In a small gold-coloured padlock, the shackle swings on a pin through the left ear. The pin also helps to hold the back cover on. 100,000 are needed a year. From front to back, on one axis, it meets:

- a round recess in the case's face, 0.3 mm deep, 3 mm across at its floor. The other ear shows a dome 2.6 mm across and 0.8 mm high, and the two must look alike;
- a hole through the case's front wall, 1.1 mm long, 2.0 mm across inside and 2.04 mm at the recess, as cast;
- a 3.4 mm gap that holds the shackle's eye, 3.2 mm thick with a 2.2 mm bore, which must stay free to turn;
- the cover, 1.4 mm thick, with a 1.45 mm hole countersunk to 1.95 mm at the back.

The pin goes in from the front before the other parts, and must stay put while the case is turned over. Nothing may stand proud of the back. The eye pulls sideways with 44 N when the locked shackle is pulled, and pushes sideways with 65 N when a hand presses the shackle shut.

One end is pressed in and the other is formed over at assembly, so the pin needs a ductile metal: brass C260, cold headed from wire and gold plated.

The 1.9 mm shank leaves 0.3 mm of play in the eye. With the larger load, 65 N, at the middle of the 3.4 mm gap it bends with 55 N mm, or about 82 MPa.

Under the domed head a knurled collar, 2.1 mm across and 1 mm long, bites into the cast hole and takes up its scatter. A small chamfer leads it in.

At the cover the shank steps down to a 1.3 mm tail. That shoulder bears on the cover, so the force of setting cannot squeeze the eye. The tail's tip is hollow: only its thin rim is spun out into the countersink, which takes little force. The tip ends 0.2 mm below the back face.

The model, in CadQuery:

```python
"""Rivet."""

from math import asin, cos, pi, radians, sin, sqrt, tan
import cadquery as cq

BODY_T = 6.2
PLATE_T = 1.4
OUT_DRAFT = 1.5
SEAM_Z = PLATE_T
DOME_D = 2.6
DOME_H = 0.8
RECESS_Z = BODY_T - 0.3
RIVET_D = 1.9
RIVET_TAIL_D = 1.3
PIVOT_HOLE_D = 2
KNURL_D, KNURL_L, KNURL_LEAD = PIVOT_HOLE_D + 0.1, 1, 0.08  # over the knurl's crests, which bite into the cored hole
TAIL_Z, TAIL_PLAY, LIP, FLARE_H = 0.2, 0.15, 0.15, 0.6  # tips below the back face; play in the cover; the rivet's flare: overlap and depth
HOLLOW_RATIO, HOLLOW_L = 0.6, 1  # the hollow in the rivet's tip


def dome():
    """The head in each ear."""
    radius = ((DOME_D / 2) ** 2 + DOME_H**2) / (2 * DOME_H)
    half = asin(DOME_D / 2 / radius) / 2
    return (
        cq.Workplane("XZ")
        .lineTo(DOME_D / 2, 0)
        .threePointArc((radius * sin(half), DOME_H - radius + radius * cos(half)), (0, DOME_H))
        .close()
        .revolve(360, (0, 0, 0), (0, 1, 0))
    )


def tail(d, staked=True):
    """The end of the rivet: a pin with a hollow tip, whose rim alone is spun out into the cover's countersink."""
    length = SEAM_Z - TAIL_Z
    tip = cq.Vector(0, 0, TAIL_Z)
    plain = cq.Solid.makeCone(d / 2 - length * tan(radians(OUT_DRAFT)), d / 2, length, tip)
    pin = cq.Workplane(obj=plain)
    if staked:
        pin = pin.union(cq.Solid.makeCone((d + TAIL_PLAY) / 2 + LIP, d / 2 - TAIL_PLAY / 2, FLARE_H, tip))
    spread = 3 * (pin.val().Volume() - plain.Volume()) / (pi * HOLLOW_L)  # the hollow widens as the rim does
    return pin.cut(cq.Solid.makeCone(sqrt((HOLLOW_RATIO * d / 2) ** 2 + spread), 0, HOLLOW_L, tip))


staked = True

# its shoulder bears on the cover and leaves the heel free
shoulder = cq.Workplane("XY", origin=(0, 0, SEAM_Z)).circle(RIVET_D / 2).extrude(RECESS_Z - SEAM_Z)

# a knurled collar seats it in the case
collar = (
    cq.Workplane("XY", origin=(0, 0, RECESS_Z - KNURL_L))
    .circle(KNURL_D / 2)
    .extrude(KNURL_L)
    .faces("<Z")
    .edges()
    .chamfer(KNURL_LEAD)
)

result = (
    shoulder.union(collar)
    .union(dome().translate((0, 0, RECESS_Z)))
    .union(tail(RIVET_TAIL_D, staked))
)
```
